A housing on a delivery robot's roof holds radio gear and a camera. Two service hatches in its top need covers, the same for both.

- Each hatch lies in a seat of 52.5 x 64.5 mm, 2 mm deep, with corners of 5 mm radius.
- Holes for 2.2 mm screws lie at x = ±21, y = ±27 from the seat's centre.
- A rubber gasket, 0.8 mm thick and 0.65 mm when squeezed, lies under the cover. It is 9 mm wide along the long sides.
- Under one cover hangs a satellite receiver of 30 x 30 mm and 20 g, which must see the sky through it.
- Rain stands on the roof, and the top should be nearly flush.
- 400 a year, in black.

The receiver rules out metal: the satellite signal must pass through the cover. Black ABS sheet lets it through and also carries the receiver, which is glued to the underside.

The seat is 2 mm deep and the gasket takes 0.65, so sheet of 1.5 mm ends 0.15 mm above the roof. That is close to flush and leaves no basin for rain.

I cut 52 x 64 mm with corners of 4.8 mm, which leaves 0.25 mm all round. Four 2.5 mm holes near the corners take the screws, but these don't press the gasket evenly. Squeezing soft rubber by 0.15 mm takes about 0.3 MPa, which is 2.7 N on each mm of the long sides. Between screws 54 mm apart, 1.5 mm ABS would bow by over 10 mm under that, so halfway the gasket stays slack and, left dry, would let standing rain seep in. Both its faces therefore get a film of non-setting sealant that is safe on rubber, ABS and the housing's ASA, renewed whenever a cover is opened. A flat outline with plain holes comes straight off the router, so a mould would buy nothing. A laser is out: it melts the edges of ABS and drives hydrogen cyanide out of it.

CAD program (CadQuery, mm):

```python
"""Pod cover."""

import cadquery as cq

POD_COVER_SIZE = (52, 64)
POD_COVER_T = 1.5
POD_COVER_SCREW = (21, 27)

POD_COVER_SCREWS = [(sx * POD_COVER_SCREW[0], sy * POD_COVER_SCREW[1]) for sx in (-1, 1) for sy in (-1, 1)]

# too limp to seal a dry gasket, which gets non-setting sealant on both faces
cover = (
    cq.Workplane("XY")
    .box(*POD_COVER_SIZE, POD_COVER_T, centered=(True, True, False))
    .edges("|Z")
    .fillet(4.8)
    .faces(">Z")
    .workplane(origin=(0, 0, POD_COVER_T))
    .pushPoints(POD_COVER_SCREWS)
    .hole(2.5)
)

result = cover
```
